Inner half-shell of a toy robot's left thigh. Datum: the knee axis on the plane where the halves meet; mm inward, back and up.

- Outer half: outline from 23.5 ahead to 16.4 behind, 1.5 to 62 up. It has a screw post on the knee axis and a screw tube 4 ahead, 28 up.
- Shin: side face 9.6 inward, bore 8.2. The knee carries 160 N, half of it here.
- Hip pivot: 9 in diameter, 51 up, passes freely. A plug of 5.8 × 3.9 must pass there too; its two 0.9 mm leads end up 7.5 ahead.
- Rocker: enters from the pelvis; its 6.6 ball, 4.5 inward and 41.5 up, pushes fore and aft with 107 N.
- Pelvis: side 9 inward, above 40 up.
- A fixed post, 9 high, enters 12 behind the hip pivot. The thigh swings 15° each way.
- Leg rod: 5.6 wide, centred on the plane where the halves meet. It runs inside the thigh from that post to a pin 12 behind the knee axis, and leaves through the rear edge below 20 up.
- 100,000 a year.

This is a deep shell with all its features along one direction, so I mould it in ABS with a 1.7 mm wall.

The inner face lies 15.7 mm from the seam, but steps back to 8 mm beside the pelvis, which leaves 1 mm. At the knee a 20 mm disc carries a hollow pivot of 8 mm, backed by two ribs. The knee screw runs through it.

The rocker's ball lies in a fork, 0.2 mm wider than the ball. Its cheeks are 2 mm thick and 8.8 mm long. With 107 N acting 1.8 mm above their root they see about 33 MPa, which ABS bears.

The hip hole is a keyhole. The plug passes its 9.2 mm round, then the leads slide into a 2.8 mm slot ahead of it.

As the thigh swings, the post shifts by 12 sin 15° = 3.1 mm in it. A notch reaching 8 mm below the pivot clears the post's 4.5 + 3.1 mm.

The model, in build123d:

```python
"""Left inner thigh. The halves meet at x = 0, and inward is -x; y runs back and z up, with the knee axis at y = 0, z = 93.
side is -1 for this half and 1 for the outer one, which also holds the hip pivot's key and a snapped-on cover plate."""

from functools import cache
from itertools import pairwise
from math import acos, cos, radians, sin, tan
from build123d import *

def rect(u0, u1, v0, v1, radius=0):
    return [(u0, v0, radius), (u1, v0, radius), (u1, v1, radius), (u0, v1, radius)]


WALL = 1.7
DRAFT = 1
PIN_DRAFT = 0.7
CORE_DRAFT = 0.55
GROOVE = 0.6  # depth of panel lines and vents
PAST = 4  # how far a half's body runs past its seam before it is trimmed
SLIP = 0.1  # on the diameter of a peg that only locates
LINK_PLAY = 0.2  # on the diameter of a free pivot in the walking linkage, where short levers multiply it
PILOT, CLEAR, COUNTERBORE = 1.9, 2.6, 4.8  # pilot and clearance holes
POST_D, TUBE_D, SPIGOT_D, SPIGOT_H = 5, 7, 4.2, 1
SEAT = 2.6  # from the seam to the face under a screw's head
THIGH_X = 26.5
KNEE_Z, HIP_Z = 93, 144
ROCKER_Z = 134.5
KNEE_R, KNEE_GAP, KNEE_PIN_D = 10, 9.9, 8  # the thigh's discs, and half the room between them
ROD_W = 5.6
THIGH = [(-23, 94.5), (-23.5, 106), (-22, 118), (-18.8, 130), (-13.3, 143), (-8.6, 150.7), (-3.5, 154.6), (3, 155), (9, 152), (14, 146), (16.3, 137),
         (16.4, 126), (16.3, 115), (12, 103.5), (0, 98), (-9, 95)]
THIGH_CORNERS = [0, 12, 13, 14, 15]
THIGH_CROWN = [0.6, 3.2, 3.2, 3, 2.2, 1.5, 0.8, 0.7, 0.8, 1, 1.2, 1.2, 1.2, 0.8, 0.6, 0.6]
THIGH_CHAMFER = [0.9, 6.5, 6.5, 6, 4.8, 3.8, 3, 2.8, 3, 3.6, 4.6, 4.8, 4.4, 1.6, 0.9, 0.9]
THIGH_FRONT = 3.2  # the lower front corner lies as far back as the rest of that edge
THIGH_TOP_U, THIGH_FLARE, THIGH_INNER_U, THIGH_EDGE = 8.8, 0.15, 15.7, 2.6
THIGH_STEP = [(-8, 165), (-8, 131.8), (-14, 126.3), (-14.3, 117), (-17, 111)]  # the inner side gives way to the pelvis
THIGH_SCREW = (-4, 121)
PLATE_PEGS = [(-2.5, 132), (-5, 111.5)]
HOOKS = [(-12.4, -1), (5.8, 1)]  # the plate's snap hooks: each one's barbed face and its way
HOOK_Z, HOOK_W, HOOK_T, HOOK_L, BARB = 127, 6, 1.2, 5.5, 0.55
PRY_NOTCH = rect(5.2, 9.6, 116, 120.4, 0.8)  # lets a blade under the plate's rear edge
ROD_NOTCH_Y, ROD_NOTCH_Z, ROD_SLOT_Z = 7, 8, 113
STUB_D = 9
STUB_KEY = 6
STUB_END = 31
KEY_SOCKET_D = 11  # the stub's key bears the hip's stop in it
HIP_SCREW_D = 2.6
HIP_SEAT = STUB_END + 1.8
HIP_WIRES, WIRE_WAY = -7.5, 2.8  # where the motor's leads pass the hip, and the width of their slots
ROCKER_BALL_D = 6.6


def spot(axis, u, v, h):
    """The point at h along an axis; u and v are y, z for X, then x, z for Y, and x, y for Z. h may be a function of u and v."""
    h = h(u, v) if callable(h) else h
    return Vector({"X": (h, u, v), "Y": (u, h, v), "Z": (u, v, h)}[axis])


def lean(length, angle=DRAFT):
    return abs(length) * tan(radians(angle))


def polar(at, radius, angle):
    return at[0] + radius * cos(radians(angle)), at[1] + radius * sin(radians(angle))


def inset(points, depth):
    """An outline moved inward by one depth, or by one for each corner. A corner is (u, v) or (u, v, radius)."""
    flat = [Vector(p[0], p[1]) for p in points]
    sense = 1 if sum(a.cross(b).Z for a, b in zip(flat, flat[1:] + flat[:1])) > 0 else -1
    moved = []
    for i, p in enumerate(flat):
        d = depth[i] if isinstance(depth, (list, tuple)) else depth
        before, after = (p - flat[i - 1]).normalized(), (flat[(i + 1) % len(flat)] - p).normalized()
        q = p + Vector(0, 0, sense).cross(before + after) * (d / (1 + before.dot(after)))
        radius = points[i][2] if len(points[i]) > 2 else 0
        convex = 1 if before.cross(after).Z * sense > 0 else -1
        moved.append((q.X, q.Y, radius and max(radius - convex * d, 0.2)))
    return moved


def stroke(line, width):
    """The outline of a band along an open line."""
    flat = [Vector(*p) for p in line]
    ways = [(b - a).normalized() for a, b in pairwise(flat)]
    across = [Vector(0, 0, 1).cross(a + b) * (width / 2 / (1 + a.dot(b))) for a, b in zip(ways[:1] + ways, ways + ways[-1:])]
    return [(q.X, q.Y) for q in [p + n for p, n in zip(flat, across)] + [p - n for p, n in zip(flat, across)][::-1]]


def slot(a, b, width):
    """The outline of a slot with rounded ends, from a to b over all."""
    return [(*p, 0.45 * width) for p in stroke([a, b], width)]


def outline(axis, points, h):
    """The closed wire of an outline, with its corners rounded."""
    flat, corners = [Vector(p[0], p[1]) for p in points], []
    for i, p in enumerate(flat):
        radius = points[i][2] if len(points[i]) > 2 else 0
        a, b = (flat[i - 1] - p).normalized(), (flat[(i + 1) % len(flat)] - p).normalized()
        half = acos(max(-1, min(1, a.dot(b)))) / 2
        arc = [p + a * (radius / tan(half)), p + (a + b).normalized() * (radius / sin(half) - radius), p + b * (radius / tan(half))] if radius else [p]
        corners.append([spot(axis, q.X, q.Y, h) for q in arc])
    edges = []
    for this, following in zip(corners, corners[1:] + corners[:1]):
        edges += [Edge.make_three_point_arc(*this)] if len(this) > 1 else []
        edges.append(Edge.make_line(this[-1], following[0]))
    return Wire(edges)


def tiers(axis, points, *levels):
    """An outline carried along an axis through levels of (height, inset): drafted walls with chamfers."""
    return Solid.make_loft([outline(axis, inset(points, depth), h) for h, depth in levels], ruled=True)


def prism(axis, points, start, end, draft=DRAFT):
    """An outline, at its true size at start, extruded to end. It narrows by the draft, or widens if that is negative."""
    if not draft:
        return Solid.extrude(Face(outline(axis, points, start)), spot(axis, 0, 0, end - start))
    return tiers(axis, points, (start, 0), (end, lean(end - start, draft)))


def turned(axis, at, profile, side=1):
    """A profile of (radius, height) revolved about an axis through at."""
    section = Face(Wire.make_polygon([spot(axis, *polar(at, r, 40), side * h) for r, h in profile]))
    return Solid.revolve(section, 360, Axis(spot(axis, *at, 0), spot(axis, 0, 0, 1)))


def peg(axis, at, d, start, end, draft=0):
    """A round of diameter d at start. It narrows by the draft toward end, or widens if that is negative."""
    return turned(axis, at, [(0, start), (d / 2, start), (d / 2 - lean(end - start, draft), end), (0, end)])


def half_space(axis, seam, side):
    return prism(axis, rect(-400, 400, -400, 400), seam, seam + side * 200, 0)


def hollowed(rings, wall):
    """The rings of a sculpted body, each point moved inward by the wall."""
    area = lambda ring: sum((a.cross(b) for a, b in zip(ring, ring[1:] + ring[:1])), Vector()).normalized()
    middle = lambda ring: sum(ring, Vector()) / len(ring)
    sense = 1 if area(rings[0]).dot(middle(rings[1]) - middle(rings[0])) > 0 else -1
    moved = []
    for k, ring in enumerate(rings):
        caps = [area(ring) * (sense if k == 0 else -sense)] if k in (0, len(rings) - 1) else []
        moved.append([])
        for i, p in enumerate(ring):
            normals = [(rings[k + up][i] - p).cross(ring[(i + on) % len(ring)] - p).normalized() * (up * on * sense)
                       for up in (-1, 1) if 0 <= k + up < len(rings) for on in (-1, 1)] + caps
            shift = Vector()
            for _ in range(12):
                shift += sum((n * (wall - shift.dot(n)) for n in normals), Vector()) / len(normals)
            for n in caps:
                shift += n * (wall - shift.dot(n))
            moved[-1].append(p + shift)
    return moved


def sculpt(rings, corners, creases=(), wall=0):
    """A solid lofted through closed rings of points, the first and last of them flat. Each ring is smooth but at the points
    numbered in corners, and the loft is smooth but at the rings numbered in creases. With a wall: the body that far inside."""
    count = len(rings[0])
    chords = [sum((ring[(i + 1) % count] - ring[i]).length for ring in rings) / len(rings) for i in range(count)]
    wires = []
    for ring in hollowed(rings, wall) if wall else rings:
        runs = [(a, b, [ring[i % count] for i in range(a, b + 1)]) for a, b in pairwise([*corners, count])]
        wires.append(Wire([Edge.make_spline(run, parameters=[sum(chords[a:i]) for i in range(a, b + 1)]) if b - a > 1 else Edge.make_line(*run)
                           for a, b, run in runs]))
    faces = [Face(wires[0]), Face(wires[-1])]
    for a, b in pairwise([0, *creases, len(rings) - 1]):
        faces += Shell.make_loft(wires[a:b + 1], ruled=b - a == 1).faces()
    return Solid(Shell(faces)).fix()


def post(axis, at, seam, side, depth, d=POST_D, pilot=PILOT, reach=45):
    """A screw post that stands from the shell's wall up to the seam; its pilot hole is depth deep."""
    profile = [(pilot / 2, -PAST / 8), (d / 2, -PAST / 8), (d / 2 + lean(reach, PIN_DRAFT), reach), (0, reach), (0, depth),
               (pilot / 2 - lean(depth, CORE_DRAFT), depth)]
    return turned(axis, at, profile, side).translate(spot(axis, 0, 0, seam))


def spigot(axis, at, seam, side):
    """The tip of a screw post, which crosses the seam and centres the other half."""
    profile = [(PILOT / 2 + 0.15, 0), (SPIGOT_D / 2, 0), (SPIGOT_D / 2, 0.3 - SPIGOT_H), (SPIGOT_D / 2 - 0.3, -SPIGOT_H), (PILOT / 2 + 0.15, -SPIGOT_H)]
    return turned(axis, at, profile, side).translate(spot(axis, 0, 0, seam))


def tube(axis, at, seam, side, reach=45):
    """The tube that carries a screw's head down to the seam, with a recess for the spigot."""
    recess = SPIGOT_D / 2 + 0.05
    profile = [(recess, -PAST / 8), (TUBE_D / 2, -PAST / 8), (TUBE_D / 2 + lean(reach, PIN_DRAFT), reach), (0, reach), (0, SEAT + 1), (CLEAR / 2, SEAT + 1),
               (CLEAR / 2, SPIGOT_H), (recess, SPIGOT_H)]
    return turned(axis, at, profile, side).translate(spot(axis, 0, 0, seam))


def counterbore(axis, at, seam, side):
    return peg(axis, at, COUNTERBORE, seam + side * SEAT, seam + side * 45, -PIN_DRAFT)


KNEE, HIP = (0, KNEE_Z), (0, HIP_Z)


def knee_journal(u):
    """The radius of the thigh's drafted pivot, that far from its seam."""
    return KNEE_PIN_D / 2 + (u - KNEE_GAP) * tan(radians(PIN_DRAFT))


def thigh_side(y, z):
    """The outer side of the thigh, which widens toward the knee."""
    return THIGH_TOP_U + (152 - z) * THIGH_FLARE


def over_thigh(height):
    return lambda y, z: thigh_side(y, z) + height


def thigh_body(side, wall=0):
    top = thigh_side if side > 0 else lambda y, z: THIGH_INNER_U
    crown, chamfer = inset(THIGH, THIGH_CROWN), inset(THIGH, THIGH_CHAMFER)
    crown[0], chamfer[0] = (THIGH[0][0] + THIGH_FRONT, crown[0][1]), (THIGH[0][0] + 2 * THIGH_FRONT, chamfer[0][1])
    edge = [Vector(side * (top(*p[:2]) - THIGH_EDGE), *p[:2]) for p in crown]
    seam = [Vector(0, *p) for p in THIGH]
    past = [p + (p - q) * (PAST / abs(q.X)) for p, q in zip(seam, edge)]
    return sculpt([past, edge, [Vector(side * top(*p[:2]), *p[:2]) for p in chamfer]], THIGH_CORNERS, [1], wall)


def thigh_step(wall=0):
    rear = [wall, wall, wall + 4, wall + 4, wall + 3, wall, wall]
    return tiers("Y", [*THIGH_STEP, (-30, 111), (-30, 165)], (-30, -wall), (9, -wall), (19, [-d for d in rear]))


def knee_face(side):
    return 18.8 if side > 0 else 17.8


@cache
def thigh_skin(side):
    face = knee_face(side)
    with BuildPart() as skin:
        add(thigh_body(side))
        if side < 0:
            add(thigh_step(), mode=Mode.SUBTRACT)
        add(turned("X", KNEE, [(0, -1), (KNEE_R + 0.3, -1), (KNEE_R - 0.1, face - 1.6), (KNEE_R - 1.6, face), (5.6, face), (5, face - GROOVE),
                               (0, face - GROOVE)], side))
        if side > 0:
            add([counterbore("X", THIGH_SCREW, 0, side), peg("X", HIP, COUNTERBORE + 0.6, HIP_SEAT - THIGH_X, 20, -PIN_DRAFT)], mode=Mode.SUBTRACT)
            add(tiers("X", PRY_NOTCH, (over_thigh(-0.7), 0), (over_thigh(1), -0.2)), mode=Mode.SUBTRACT)
        else:
            add(counterbore("X", KNEE, 0, side), mode=Mode.SUBTRACT)
        add(half_space("X", 0, side), mode=Mode.INTERSECT)
    return skin.part


@cache
def thigh_room(side):
    back, face = -side * 2, knee_face(side)
    notch = rect(ROD_NOTCH_Y, 25, HIP_Z - ROD_NOTCH_Z, HIP_Z + ROD_NOTCH_Z + 4)
    with BuildPart() as room:
        add(thigh_body(side, WALL))
        if side < 0:
            add(thigh_step(WALL), mode=Mode.SUBTRACT)
        add(prism("X", [(-18.7, 78), (-18.7, 101), (8, 106), (11.5, 103.9), (20, 101), (20, 78)], back, side * KNEE_GAP))  # room for the shin's tongue
        add(peg("X", KNEE, 2 * (KNEE_R - WALL), back, side * (face - WALL - GROOVE), DRAFT))
        add(prism("X", rect(-7.6, 6.5, KNEE_Z + 2, 106), back, side * 13.7))
        add(prism("X", rect(6, 25, 100, ROD_SLOT_Z), back, side * (ROD_W / 2 + 0.3)))
        add(prism("X", notch, back, ROD_W / 2 + 0.3 if side > 0 else -12, PIN_DRAFT))
        journal = turned("X", KNEE, [(2.2, 5), (knee_journal(5) - 0.4, 5), (knee_journal(5.4), 5.4), (knee_journal(20), 20), (2.2, 20)], side)
        add(journal, mode=Mode.SUBTRACT)
        add([prism("X", rect(y - 0.5, y + 0.5, KNEE_Z + 2.8, 114), side * (KNEE_GAP + 0.2), side * 20, -PIN_DRAFT) for y in (-2.2, 2.2)],
            mode=Mode.SUBTRACT)  # ribs that carry the knee
        if side > 0:
            floor, mouth = STUB_END - THIGH_X, PAST / 8
            add([post("X", KNEE, 0, side, 15), tube("X", THIGH_SCREW, 0, side)], mode=Mode.SUBTRACT)
            add(peg("X", HIP, KEY_SOCKET_D, -mouth, 16, -PIN_DRAFT), mode=Mode.SUBTRACT)  # the socket for the hip stub
            add(prism("X", rect(-STUB_KEY / 2 - 0.05, STUB_KEY / 2 + 0.05, HIP_Z - STUB_KEY / 2 - 0.05, HIP_Z + STUB_KEY / 2 + 0.05, 0.8), -mouth, floor, CORE_DRAFT))
            add(peg("X", HIP, HIP_SCREW_D + 0.3, 0, HIP_SEAT - THIGH_X + 1))
            add(prism("X", rect(8, 9.2, HIP_Z - 6, HIP_Z + 5), ROD_W / 2 + 0.4, 16, -PIN_DRAFT), mode=Mode.SUBTRACT)  # keeps the rod's eye on its post
            add([peg("X", at, 3 + SLIP, 6, 20) for at in PLATE_PEGS])
            span = (HOOK_Z - HOOK_W / 2 - 0.3, HOOK_Z + HOOK_W / 2 + 0.3)
            add([prism("X", rect(y - way * (HOOK_T + BARB + 0.3), y + way * 0.2, *span), 6, 20, 0) for y, way in HOOKS])
            add([tiers("X", rect(y + way * 0.1, y + way * 1.4, span[0] + 0.2, span[1] - 0.2), (over_thigh(-HOOK_L), 0), (over_thigh(1), -0.06))
                 for y, way in HOOKS], mode=Mode.SUBTRACT)  # their ledges
        else:
            fork = (ROCKER_BALL_D + LINK_PLAY) / 2 + 0.04
            add([tube("X", KNEE, 0, side), post("X", THIGH_SCREW, 0, side, 11)], mode=Mode.SUBTRACT)
            add(prism("X", rect(-fork - 2, fork + 2, ROCKER_Z - 5.8, ROCKER_Z + 3), -2.5, -14, -PIN_DRAFT), mode=Mode.SUBTRACT)
            add(prism("X", rect(-fork, fork, ROCKER_Z - 4.2, ROCKER_Z + 3.6), -1, -14, PIN_DRAFT))  # the fork in which the rocker's ball lies
            # A keyhole: the motor's plug goes through the stub's hole, and its leads then slide aside into the slot
            add([peg("X", HIP, STUB_D + 0.2, -4, -10), prism("X", slot((HIP_WIRES - WIRE_WAY / 2, HIP_Z), HIP, WIRE_WAY), -4, -10, 0)])
    return room.part


@cache
def thigh_half(side):
    with BuildPart() as half:
        add(thigh_skin(side))
        add(thigh_room(side), mode=Mode.SUBTRACT)
        add(spigot("X", KNEE if side > 0 else THIGH_SCREW, 0, side))
    return half.part


result = thigh_half(-1)
```
